Camera housings on an outdoor robot are closed at both ends by flat caps, and the joint must keep out rain and hose water. We need the seal for it, 800 a year.

From the housing's centre line:
- Housing and cap are both 90 by 110 with 5 mm corners.
- The housing's walls are 3 mm thick. In each corner it has a screw port, 10 mm square, centred at (±39, ±49).
- M3 screws pass through the seal into these ports, set in thread sealant.
- The cap should come to rest 0.8 mm from the housing.
- The camera slides in through the end, so the seal should not hide more of the opening than the housing does.

Expect sun, frost and repeated opening for service.

A cord in a groove needs more width than a 3 mm wall offers, so I use a flat gasket. EPDM stands weather and frost. Cut by laser from 1 mm sheet it needs no tool, and closing to 0.8 squeezes it by a fifth.

The outside matches the housing, 90 by 110 with 5 mm corners. The frame is 3 mm wide, like the wall under it. At the corners the rubber covers each port whole, 8 by 8 mm in from the frame with the inner corner rounded by 2 mm, so that it runs round the screws and hides no more than the ports do.

The screw holes are 3.4 mm. That leaves at least 3.3 mm of rubber between hole and opening, more than the frame's own 3 mm. An opening with its corners cut off diagonally, 9 by 9 mm, would leave only 0.4 mm. That is too little to seal, and the sealant in the thread lies deeper: water that gets in past a screw's head could cross this strip into the housing.

The model, in FreeCAD:

```python
"""Pod gasket."""

import FreeCAD as App
import Part
from FreeCAD import Vector

POD = (90, 134, 110)
POD_WALL = 3
POD_PORTS = (78, 98)
CLEAR = {3: 3.4, 4: 4.5, 5: 5.5, 6: 6.6, 8: 9}


width = POD[0]
height = POD[2]
corner = 5
ports = POD_PORTS
size = 3
wall = POD_WALL
thickness = 1


def centred_box(length, depth, x=0, y=0):
    return Part.makeBox(length, depth, thickness,
                        Vector(x - length / 2, y - depth / 2, -thickness / 2))


plate = centred_box(width, height)
plate = plate.makeFillet(corner, [e for e in plate.Edges if abs(e.CenterOfMass.z) < 1e-6])
opening = centred_box(width - 2 * wall, height - 2 * wall)

pads = []
holes = []
for x in (-ports[0] / 2, ports[0] / 2):
    for y in (-ports[1] / 2, ports[1] / 2):
        pad = centred_box(width - ports[0] - 2, height - ports[1] - 2, x, y)  # covers the housing's screw port whole
        # only the corner towards the middle stands free of the frame
        inner = [e for e in pad.Edges
                 if abs(e.CenterOfMass.z) < 1e-6
                 and abs(e.CenterOfMass.x) < abs(x)
                 and abs(e.CenterOfMass.y) < abs(y)]
        pads.append(pad.makeFillet(2, inner))
        holes.append(Part.makeCylinder(CLEAR[size] / 2, thickness, Vector(x, y, -thickness / 2)))

opening = opening.cut(pads)
result = plate.cut(opening).cut(holes).removeSplitter()
Part.show(result)
```
